A short post joins a patient's footplate to the leg of a gait trainer. Below, it is fixed in a steel block 25 mm thick; take the block's top as datum. Above, it enters a square tube, 20 mm outside and 16 mm inside, whose end stands 3 mm over the block. Two M5 bolts cross tube and post from side to side, 21 and 44 mm above the block. The tube must come off for service, but the joint in the block is permanent. With 1000 N on the ball of the foot, the post bends with 111 N m fore and aft and 89 N m sideways at once. 600 are needed each year.

The tube's bore limits the post to less than 16 mm, so strength has to come from the steel. At 15.6 mm square the post slides in, and the bolts draw the tube's walls onto it.

Both moments meet at one corner: (111,000 + 89,000) / 633 = 316 MPa above the block. At the lower bolt hole it would reach 400 MPa if the tube took no share there. S355 would yield, so the post is cut from quenched and tempered 42CrMo4 bar.

It is 92 mm long. The lower 22 mm are a press fit in a square socket in the block, which takes the bending on its walls and leaves 3 mm below for a retaining weld. The upper 70 mm pass both 5.5 mm bolt holes with 23 mm to spare. The bar is sawn, drilled, and ground to fit socket and tube.

The model, in FreeCAD:

```python
"""Foot post, upright along z. The origin is on its axis, level with the knee: the block's top is at z = -415."""

import FreeCAD as App
import Part
from FreeCAD import Vector

CLEAR = {3: 3.4, 4: 4.5, 5: 5.5, 6: 6.6, 8: 9}  # clearance holes
LEG_TUBE = 20
LEG_WALL = 2
TONGUE_PLAY = 0.4  # ground off the stock, so that the bolts draw the tube's walls onto the tongue
FOOT_POST = LEG_TUBE - 2 * LEG_WALL - TONGUE_PLAY
FOOT_BOLTS = (-371, -394)
SOLE_Z = -430
SOLE_T = 10
FOOT_BLOCK_H = 25
FOOT_POST_L = 70
FOOT_SOCKET = 22  # the post is pressed so deep into the block: 1000 N on the forefoot put 90 MPa on the socket's walls, and the weld at the post's lower end only keeps it in


def bore_at(part, point, way, d, length=60):
    """Cuts a round hole along way, in the part being built."""
    return part.cut(Part.makeCylinder(d / 2, length, point - way * (length / 2), way))


Y = Vector(0, 1, 0)


def square_bar(size, start, end, bores):
    """Bright bar along z, with (z, diameter) drilled along y."""
    bar = Part.makeBox(size, size, end - start, Vector(-size / 2, -size / 2, start))
    for z, d in bores:
        bar = bore_at(bar, Vector(0, 0, z), Y, d)
    return bar


CARRIER_Z = SOLE_Z - SOLE_T
FOOT_POST_Z = (CARRIER_Z + FOOT_BLOCK_H - FOOT_SOCKET, CARRIER_Z + FOOT_BLOCK_H + FOOT_POST_L)

result = square_bar(FOOT_POST, *FOOT_POST_Z, [(z, CLEAR[5]) for z in FOOT_BOLTS])
Part.show(result)
```
